Twenty times a year a small walking robot needs a belly that holds its electronics and the lower pivots of its six legs. Heights count from the top of the ring above it, x rearward from the centre. The ring's skirt ends at z = −13.5, 148 × 98.4 mm outside and 143.2 × 93.6 mm inside, with twelve corners, the outer ones at (±74, ±15.5), (±68.3, ±23.7) and (±31.9, ±49.2); its six 7 mm bosses end at z = −8.1 at (0, ±41) and (±50, ±26), with 2.5 mm screws reaching z = −16. The legs' pins, 5.6 mm thick, point down from z = −20.2 to −24.6 at (−62.1, ±35.9), (−5.3, ±55.6) and (53.4, ±41.9); a stumble pushes one outward with 20 N. A circuit board with holes at (±30.5, ±21.5) has its underside at z = −19.5. A regulator that gets warm lies on the floor, and each leg's three leads, with plugs of 2.6 × 7.8 mm, enter from below.

Warmth from the regulator decides the material: PETG softens later than PLA. The tub is printed with floor and lugs on the bed.

The floor is 2 mm thick with its underside at z = −25, just below the pins' tips. Under each hip a 15 mm wide lug rises to z = −20.8, which leaves 0.6 mm under the leg. Its 6 mm hole has a lead-in, because all six pins must enter at once. Beside the hole stand 4.5 mm of plastic, 4.2 mm high, so 20 N pulls with 20 / (2 × 4.5 × 4.2) = 0.5 MPa.

A lip 2 mm high centres the ring with 0.2 mm of play. Six bosses meet the ring's and give each screw 7.9 mm of grip. Four posts, 3.5 mm high, hold the board clear of the floor, so that wires pass below it. Five slots of 52 × 3 mm let air in, and six of 12 × 4 mm pass the leads, plug by plug.

The model, in CadQuery:

```python
"""Tub."""

import cadquery as cq

PLAY = 0.2  # a side, between prints that plug together
LEAD_IN = 0.4
SERVO_L = 22.8
SERVO_AXIS = 6.1  # from the nearer end of the case
SERVO_MID = SERVO_AXIS - SERVO_L / 2
RING_SCREW = (2.5, 16)
BOARD_SCREW = (2, 6)
PILOT = 0.8  # of a screw's diameter
PIVOT_D = 6
LOWER_ARM_TOP = -16.4
LOWER_ARM_T = 3.8
LOWER_ARM_LOW = LOWER_ARM_TOP - LOWER_ARM_T
RING_OUTLINE = [(74, 15.5), (68.3, 23.7), (31.9, 49.2)]  # a quarter
SKIRT_H = 13.5
SKIRT_T = 2.4
CORNER_ANGLE, CORNER_OUT, CORNER_ALONG, SIDE_OUT = 35, 65, 25, 55.6  # where the hip servos' middles lie
RING_SCREWS = [(x, s * y) for x, y in ((-50, 26), (0, 41), (50, 26)) for s in (-1, 1)]
BOSS_D, BOSS_SPLIT = 7, -8.1
TUB_LOW, TUB_FLOOR, TUB_STEP, TUB_SLOPE, TUB_IN, TUB_LIP = -25, 2, 0.8, 2.2, 4.2, 2
TUB_DECK = TUB_LOW + TUB_FLOOR
LUG_W, LUG_R, LUG_IN = 15, 4, 10
VENTS, VENT_L, VENT_W, VENT_PITCH = 5, 52, 3, 7.5
LEAD_SLOT = (12, 4)
LEAD_SLOTS = {"front": (-38, 26.5), "middle": (0, 33.5), "rear": (38, 26.5)}
BOARD_Z = -19.5
BOARD_HOLES = [(x, y) for x in (-30.5, 30.5) for y in (-21.5, 21.5)]
POST_D = 5.5
LEGS = ["left front", "left middle", "left rear", "right front", "right middle", "right rear"]


def hand(leg):
    return 1 if leg.startswith("right") else -1


def corner_turn(leg):
    return {"front": CORNER_ANGLE, "middle": 0, "rear": -CORNER_ANGLE}[leg.split()[1]]


def servo_seat(leg):
    """The middle of a hip servo on the ring; x points outward."""
    turn = corner_turn(leg)
    out = CORNER_OUT if turn else SIDE_OUT
    along = hand(leg) * CORNER_ALONG * turn / CORNER_ANGLE
    return cq.Location((0, 0, 0), (0, 0, 1), hand(leg) * (90 + turn)) * cq.Location((out, along, 0))


def hip_axis(leg):
    return servo_seat(leg) * cq.Location((0, -hand(leg) * SERVO_MID, 0))


def lead_slot(leg):
    """The middle of the slot in the tub's floor that a leg's leads come in by; x points outward."""
    x, y = LEAD_SLOTS[leg.split()[1]]
    return cq.Location((x, hand(leg) * y, 0), (0, 0, 1), hand(leg) * (90 + corner_turn(leg)))


def both_sides(half):
    return [*half, *((x, -y) for x, y in reversed(half))]


def all_round(quarter):
    return both_sides([*quarter, *((-x, y) for x, y in reversed(quarter))])


def inset(points, by):
    """The corners of a convex outline round the origin, with every edge moved inward."""
    moved = []
    for before, corner, after in zip([points[-1], *points], points, [*points[1:], points[0]]):
        normals = [cq.Vector(a[1] - b[1], b[0] - a[0]).normalized() for a, b in ((before, corner), (corner, after))]
        m, n = (v if v.dot(cq.Vector(corner)) < 0 else -v for v in normals)
        spot = cq.Vector(corner) + (m + n) * (by / (1 + m.dot(n)))
        moved.append((spot.x, spot.y))
    return moved


rim = all_round(RING_OUTLINE)
lug_top = LOWER_ARM_LOW - 3 * PLAY
low = cq.Workplane("XY", origin=(0, 0, TUB_LOW))
deck = cq.Workplane("XY", origin=(0, 0, TUB_DECK))

body = (
    cq.Workplane("XY", origin=(0, 0, TUB_LOW))
    .polyline(inset(rim, TUB_SLOPE)).close()
    .workplane(offset=-SKIRT_H - TUB_LOW)
    .polyline(inset(rim, TUB_STEP)).close()
    .loft(ruled=True)
)

# the lip that centres the ring
lip = (
    cq.Workplane("XY", origin=(0, 0, -SKIRT_H))
    .polyline(inset(rim, SKIRT_T + PLAY)).close()
    .extrude(TUB_LIP)
    .faces(">Z").edges().chamfer(LEAD_IN)
)

# a lug under each hip
lug = (
    cq.Workplane("XY", origin=(0, 0, TUB_LOW))
    .center((LUG_W / 2 - LUG_IN) / 2, 0)
    .rect(LUG_W / 2 + LUG_IN, LUG_W)
    .extrude(lug_top - TUB_LOW)
    .edges("|Z and >X").fillet(LUG_R)
)
lugs = cq.Workplane("XY").pushPoints([hip_axis(leg) for leg in LEGS]).eachpoint(lug.val())

# a pin's bore with a lead-in at its mouth
r = PIVOT_D / 2
length = lug_top - TUB_LOW
pivot_hole = (
    cq.Workplane("XZ", origin=(0, 0, lug_top))
    .polyline([(0, 0), (r + LEAD_IN, 0), (r, -LEAD_IN), (r, -length), (0, -length)]).close()
    .revolve(360, (0, 0), (0, 1))
)
pivot_holes = cq.Workplane("XY").pushPoints([hip_axis(leg) for leg in LEGS]).eachpoint(pivot_hole.val())

slot = (
    cq.Workplane("XY", origin=(0, 0, TUB_LOW))
    .rect(LEAD_SLOT[1], LEAD_SLOT[0])
    .extrude(-TUB_LOW)
    .edges("|Z").fillet(1)
)
slots = cq.Workplane("XY").pushPoints([lead_slot(leg) for leg in LEGS]).eachpoint(slot.val())

tub = (
    body.union(lip)
    .union(lugs)
    .copyWorkplane(deck)
    .polyline(inset(rim, TUB_IN)).close()
    .cutBlind(-TUB_DECK)
    .cut(pivot_holes)
)
tub = (
    tub.copyWorkplane(deck)
    .pushPoints(RING_SCREWS).circle(BOSS_D / 2).extrude(BOSS_SPLIT - TUB_DECK)
    .copyWorkplane(deck)
    .pushPoints(BOARD_HOLES).circle(POST_D / 2).extrude(BOARD_Z - TUB_DECK)
)
tub = (
    tub.cut(slots)
    .copyWorkplane(low)
    .rarray(1, VENT_PITCH, 1, VENTS).slot2D(VENT_L, VENT_W).cutBlind(-TUB_LOW)
    .copyWorkplane(low)
    .pushPoints(RING_SCREWS).circle(PILOT * RING_SCREW[0] / 2).cutBlind(-TUB_LOW)
    .copyWorkplane(low)
    .pushPoints(BOARD_HOLES).circle(PILOT * BOARD_SCREW[0] / 2).cutBlind(-TUB_LOW)
)

result = tub
```
